- The visible skin of a robot's neck and upper chest, close to visitors. It must look and feel soft and come off for service without a cut.
- Datum: table z = 0, neck axis x = y = 0, front -y; mm.
- A rigid core lies 3 under the visible surface, up to z = 104 in front and 140 behind. Six steel anchors stand in it at (±20, -58), (±38, -24), (±22, 40), seen from above; each has a head 7.5 x 0.6 on a 5 mm shank, the head's outer face 1.5 under the surface. A magnet in the core holds each shank, and lets go at about 5 N.
- Hem: lies in a 3 deep recess of the shoulder shell, an oval of half width 56 that reaches 88 forward and 56 back.
- Top: joins a face skin at z = 118 in front and a nape skin at z = 144 behind. Both reach down over it with a 12 high lap, 1.5 thick.
- The head above turns ±45°, nods ±25° and tilts ±20° sideways.
- 100 a year, indoors.

A head that turns 45° twists this piece all day, so it must stretch easily. I use heat-cured liquid silicone, Shore 00-30, tinted through so that wear doesn't show. It is cured between a cavity and a core and peeled off the core, which lets the anchor pockets be undercut.

It fills the 3 mm between core and visible surface, so the hem lies flush with the shell, 0.3 mm short of the recess's edge all round. At the top an inner tongue, half as thick and 12 mm high, goes under the other skins' laps. The joint is then no thicker than the rest, and has a broad face for adhesive. Only at the sides, where the seam steps up at y = 0, do this skin and the face skin meet edge to edge, from z = 130 to 156. The bond there is just 3 mm wide, above z = 144 only the tongue's 1.5 mm, and is the first place to look for a tear.

Each pocket takes the anchor's head 1.5 mm under the surface, with 0.9 mm of silicone behind it. The anchors are buttoned in and bonded, and nothing glues the skin to the core. For service it pulls off the magnets with its anchors, and turns up the neck still joined to the other skins.

The part in CadQuery (millimetres):

```python
"""Neck skin."""

import math
import cadquery as cq

SKIN_T = 3
BUST_ROWS = [(5, 130, 130, 62, 25, 2.05, 4), (14, 130, 130, 62, 25, 2.05, 4), (21, 130, 130, 62, 25, 2.05, 4), (25, 129, 127, 62, 25, 2.05, 4), (37, 126, 118, 60, 25, 2.05, 3.6), (51, 121, 104, 50, 25, 2.05, 3),
             (64, 114, 85, 38, 23, 2, 2.4), (72, 78, 66, 40, 14, 2, 2.1), (82, 52, 51, 43, 4, 2, 2), (98, 44, 44, 44, 0, 2, 2), (128, 43, 43, 43, 0, 2, 2), (145, 43, 45, 43, 0, 2, 2),
             (160, 43, 52, 43, 0, 2, 2), (176, 43, 54, 46, 0, 2, 2), (192, 43, 54, 46, 0, 2, 2)]
BUST_PITCH = [(0, 5), (20, 3), (30, 7), (90, 7), (130, 7), (148, 6), (194, 8)]
NECKLINE = (56, 88, 56, 1.75)  # half width, depth to the front and to the back, fullness
HEM_GAP = 0.3
THROAT_SEAM, NAPE_SEAM, SEAM_LAP = 118, 144, 12
BEARING_W = 7
FOOT_H = 6
PLATE_T = 8
DECK = FOOT_H + PLATE_T
BEARING_Z = 192
DISC_Z = BEARING_Z + BEARING_W
HOUSING_SPIGOT = 1
FLOOR_Z = DISC_Z - HOUSING_SPIGOT
SHANK_D, SHANK_L, BUTTON_D, BUTTON_T, BUTTON_COVER = 5, 3.5, 7.5, 0.6, 1.5
MAGNET_DEPTH = BUTTON_COVER + BUTTON_T + SHANK_L
HEM_ANCHORS = [(20, -58), (38, -24), (22, 40)]


def curve(knots, values, t):
    """A smooth curve through the values that never overshoots them."""
    k = min(max(sum(knot <= t for knot in knots) - 1, 0), len(knots) - 2)
    rate = lambda i: (values[i + 1] - values[i]) / (knots[i + 1] - knots[i])

    def slope(i):
        p, q = rate(max(i - 1, 0)), rate(min(i, len(knots) - 2))
        return 2 * p * q / (p + q) if p * q > 0 else 0

    h = knots[k + 1] - knots[k]
    s = min(max((t - knots[k]) / h, 0), 1)
    return (1 + 2 * s) * (1 - s) ** 2 * values[k] + s * (1 - s) ** 2 * h * slope(k) + s * s * (3 - 2 * s) * values[k + 1] + s * s * (s - 1) * h * slope(k + 1)


def lookup(rows, t):
    knots, *columns = zip(*rows)
    return [curve(knots, column, t) for column in columns]


def faired(rows, t):
    """The row at t (0 to 1) of the cubic B-spline that has these control rows."""
    rows = [[2 * a - b for a, b in zip(*rows[:2])], *rows, [2 * b - a for a, b in zip(*rows[-2:])]]
    k = min(int(t * (len(rows) - 3)), len(rows) - 4)
    s = t * (len(rows) - 3) - k
    share = ((1 - s) ** 3, 3 * s ** 3 - 6 * s * s + 4, -3 * s ** 3 + 3 * s * s + 3 * s + 1, s ** 3)
    return [sum(w * v for w, v in zip(share, column)) / 6 for column in zip(*rows[k:k + 4])]


def levels(rows, pitch):
    """Faired rows, as far apart along the outline as pitch asks at each height."""
    fine, run = [faired(rows, k / 600) for k in range(601)], [0]
    for a, b in zip(fine, fine[1:]):
        run.append(run[-1] + math.dist(a[:3], b[:3]) / lookup(pitch, a[0])[0])
    count = round(run[-1])
    return [faired(rows, curve(run, range(601), run[-1] * k / count) / 600) for k in range(count + 1)]


def where(test):
    """The value from 0 to 1 at which test stops being true."""
    low, high = 0.0, 1.0
    for _ in range(24):
        low, high = ((low + high) / 2, high) if test((low + high) / 2) else (low, (low + high) / 2)
    return low


def oval(angle, half, fore, back, n, n_back=None):
    """A point of a full oval; angle 0 is the front and 90 the left."""
    s, c = math.sin(math.radians(angle)), math.cos(math.radians(angle))
    n = n if c > 0 else n_back or n
    r = (abs(s) ** n + abs(c) ** n) ** (-1 / n)
    return half * r * s, -(fore if c > 0 else back) * r * c


def both_sides(side):
    """A ring from its left half, which runs from the front to the back."""
    return [(-x, y, z) for x, y, z in side[:0:-1]] + side[:-1]


def sunk(rings, depth):
    """The rings moved inward, square to their surface; the first and the last stay level."""
    rings = [[cq.Vector(p) for p in ring] for ring in rings]
    out = []
    for i, ring in enumerate(rings):
        below, above = rings[max(i - 1, 0)], rings[min(i + 1, len(rings) - 1)]
        ways = [(ring[(k + 1) % len(ring)] - ring[k - 1]).cross(above[k] - below[k]).normalized() for k in range(len(ring))]
        out.append([p - way * depth for p, way in zip(ring, ways)])
    for i in (0, -1):
        z = sum(p.z for p in out[i]) / len(out[i])
        out[i] = [cq.Vector(p.x, p.y, z) for p in out[i]]
    return out


def closed(ring):
    points = [cq.Vector(p) for p in ring]
    return cq.Wire.assembleEdges([cq.Edge.makeSpline(points, periodic=True, parameters=list(range(len(points) + 1)))])


def bust_form(depth):
    """Shoulders and neck, so deep under the shell's surface; the deeper bodies reach further at both ends."""
    rings = []
    for z, half, fore, back, ridge, n, n_back in levels(BUST_ROWS, BUST_PITCH):
        side = [oval(7.5 * k, half, fore, back, n, n_back) for k in range(25)]
        rings.append(both_sides([(x, y + ridge, z) for x, y in side]))
    rings = sunk(rings, depth)
    for i, way in ((0, -1), (-1, 1)):
        rings[i] = [p + cq.Vector(0, 0, way * max(depth, 0) / 4) for p in rings[i]]
    return cq.Workplane(obj=cq.Solid.makeLoft([closed(ring) for ring in rings]))


def bust_height(x, y):
    def inside(t):
        _, half, fore, back, ridge, n, n_back = faired(BUST_ROWS, t)
        depth, n = (fore, n) if y < ridge else (back, n_back)
        return abs(x / half) ** n + abs((y - ridge) / depth) ** n < 1

    return faired(BUST_ROWS, where(inside))[0]


def neckline(angle, grown):
    half, fore, back, n = NECKLINE
    return oval(angle, half + grown, fore + grown, back + grown, n, 2)


def neckline_prism(grown):
    outline = closed([(*neckline(180 + 10 * k, grown), -10) for k in range(36)])
    return cq.Workplane(obj=cq.Solid.extrudeLinear(cq.Face.makeFromWires(outline), cq.Vector(0, 0, 230)))


def anchor_place(surface, u, v, side=1):
    """The plane that touches the skin over an anchor, with z pointing inward."""
    at, way = surface(u, v), (surface(u + 1, v) - surface(u - 1, v)).cross(surface(u, v + 1) - surface(u, v - 1))
    way = way * math.copysign(1, -way.x * at.x - way.y * at.y)
    return cq.Plane(origin=(side * at.x, at.y, at.z), normal=(side * way.x, way.y, way.z))


def anchor_places(surface, points):
    return [anchor_place(surface, u, v, side) for u, v in points for side in ((1, -1) if u else (1,))]


def hem_anchors():
    return anchor_places(lambda x, y: cq.Vector(x, y, bust_height(x, y)), HEM_ANCHORS)


def plug(place, start, end, d):
    """A round bar or hole under the skin, between two depths."""
    return cq.Workplane(place).workplane(offset=start).circle(d / 2).extrude(end - start)


def button_holes(places):
    """The undercut pockets in a skin for its anchors' heads."""
    return [plug(place, BUTTON_COVER, BUTTON_COVER + BUTTON_T, BUTTON_D).union(plug(place, BUTTON_COVER + BUTTON_T, MAGNET_DEPTH, SHANK_D)) for place in places]


def neck_form(depth, low, high):
    """The neck between two heights, so deep under the skin's surface."""
    slab = cq.Workplane("XY", origin=(0, 0, low)).box(160, 160, high - low, centered=(True, True, False))
    return bust_form(depth).intersect(slab)


def below_seam(lap=0):
    return side_view([(-125, 2 * DECK), (110, 2 * DECK), (110, NAPE_SEAM + lap), (0, NAPE_SEAM + lap), (0, THROAT_SEAM + lap), (-125, THROAT_SEAM + lap)])


def neck_skin_form():
    """Chest and neck up to the seam, and the tongue of the lap above it."""
    tongue = neck_form(SKIN_T / 2, THROAT_SEAM - 1, FLOOR_Z).intersect(below_seam(SEAM_LAP))
    return bust_form(0).intersect(below_seam()).union(tongue)


def neck_skin_room():
    """All that the neck skin may fill: inside the neckline and outside the core, with a pocket for each anchor."""
    room = neckline_prism(-HEM_GAP).cut(bust_form(SKIN_T))
    for hole in button_holes(hem_anchors()):
        room = room.cut(hole)
    return room


def side_view(points):
    """A side view (y, z) drawn right through neck and chest."""
    return cq.Workplane("YZ").polyline(points).close().extrude(80, both=True)


result = neck_skin_form().intersect(neck_skin_room())
```
